A small DC motor sits in an open-ended plastic cradle behind a gearbox, and something must keep it pushed fully in while children handle the robot.

Distances along the motor run from its front face:
- Motor 25 mm long, 20 in diameter, with two flats 15 apart. A round boss, 10 across and 2 long, stands on its rear face, whose edge is rounded to 1.6.
- The cradle's two flat sides are 17.2 apart and end 11.1 from the datum. Each has a hook 4.6 wide and 2.4 long, whose catching face is 4.1 from the datum and looks forward. Its barb overhangs 0.6, with 1.4 of room beneath.
- Two 1.2 mm leads are soldered to tags that stand on one flat, 21.6 from the datum and 5.6 to either side of the motor's axis; a tug on them must not reach their solder joints.
- It must come off by hand, for a motor change.
- Needed: 40,000 a year.

It has to pull steadily, grip leads and come off by hand, so I make it soft: a U moulded in TPU, 1.2 mm thick and 8.6 wide.

Each leg has a window 5.0 by 3.6 for the hook. From the motor's rear face to the window's front edge it measures 20.4 mm, where the hook's face is 20.9 away. The missing 0.5 mm is a stretch of about 2.5%, which holds the motor against its seat and takes up moulding tolerance.

The back widens to a ring of 13.6 with a 10.2 hole, which drops over the boss and centres the strap. The legs leave about 1 mm beside the motor's flats, so the 1.2 mm leads, tucked across under one leg, are pinched there. The pinch only keeps them in place: at about 50 MPa the stretched leg pulls with 50 x 0.025 x 10.3 = 13 N, and lifted 0.2 mm it grips a lead with no more than about 2 N. A knot beside the leg wouldn't stop a tug either: to let 3 mm through, the leg lifts 2 mm, which at mid-span stretches it to 4.4%, or 23 N, and takes only 2 x 23 x 2 / 10.4 = 9 N. So each lead must be tied in an overhand loop with the leg inside it, slipped on before the leg is hooked and drawn snug ahead of the tags, with the knot on the leg's outer face and 10 mm of slack between loop and tag. The loops slip off again when the strap is unhooked. The legs open slightly toward their tips, which is draft for the core. The inner corners have a 3 mm bend.

The model, in CadQuery:

```python
"""Motor strap.

x runs rearward along the motor's axis, with the motor's front face at x = 25.9 (MOTOR_X); its flats face up and down z.
"""

from math import radians, tan
import cadquery as cq

DRAFT = 0.6  # degrees on moulded walls
LEAN = tan(radians(DRAFT))
RUN = 0.2  # play of a moulded or punched bore on its shaft
CASE_W = 18.8
CRADLE_END = 37
CRADLE_Z = 8.6
HOOK_X = 30
HOOK_L = 2.4
HOOK_W = 4.6
BARB = 0.6
STRAP_W, STRAP_T, STRAP_BAR, STRAP_BEND, STRAP_RING_D, STRAP_STRETCH = 8.6, 1.2, 2.2, 3, 13.6, 0.5  # the soft strap is moulded short, and pulls the motor home
MOTOR_X = 25.9
MOTOR_L = 25
REAR_BOSS_D = 10


def strap_room(offset):
    """The room inside the strap, grown by offset; the legs open a little toward their tips."""
    tip, back = HOOK_X - STRAP_BAR, MOTOR_X + MOTOR_L
    at_tip, at_back = (CRADLE_Z + (CRADLE_END - x) * LEAN + offset for x in (tip, back + offset))
    return (
        cq.Workplane("XZ")
        .polyline([(tip, -at_tip), (back + offset, -at_back), (back + offset, at_back), (tip, at_tip)])
        .close()
        .extrude(STRAP_W, both=True)
        .edges("|Y")
        .edges(">X")
        .fillet(STRAP_BEND + offset)
    )


# a band that widens to a ring round the motor's rear boss
band = cq.Workplane("YZ").rect(STRAP_W, 2 * CASE_W).extrude(MOTOR_X + 2 * MOTOR_L)
ring = cq.Workplane("YZ").circle(STRAP_RING_D / 2).extrude(MOTOR_X + 2 * MOTOR_L)

hook_slot = cq.Workplane("XY", origin=(HOOK_X + STRAP_STRETCH, 0, 0)).box(
    HOOK_L + 2 * BARB, HOOK_W + 0.4, 2 * CASE_W, centered=(False, True, True)
)
boss_hole = cq.Workplane("YZ", origin=(MOTOR_X, 0, 0)).circle((REAR_BOSS_D + RUN) / 2).extrude(2 * MOTOR_L)

strap = (
    strap_room(STRAP_T)
    .cut(strap_room(0))
    .intersect(band.union(ring))
    .cut(hook_slot)
    .cut(boss_hole)
)

result = strap
```
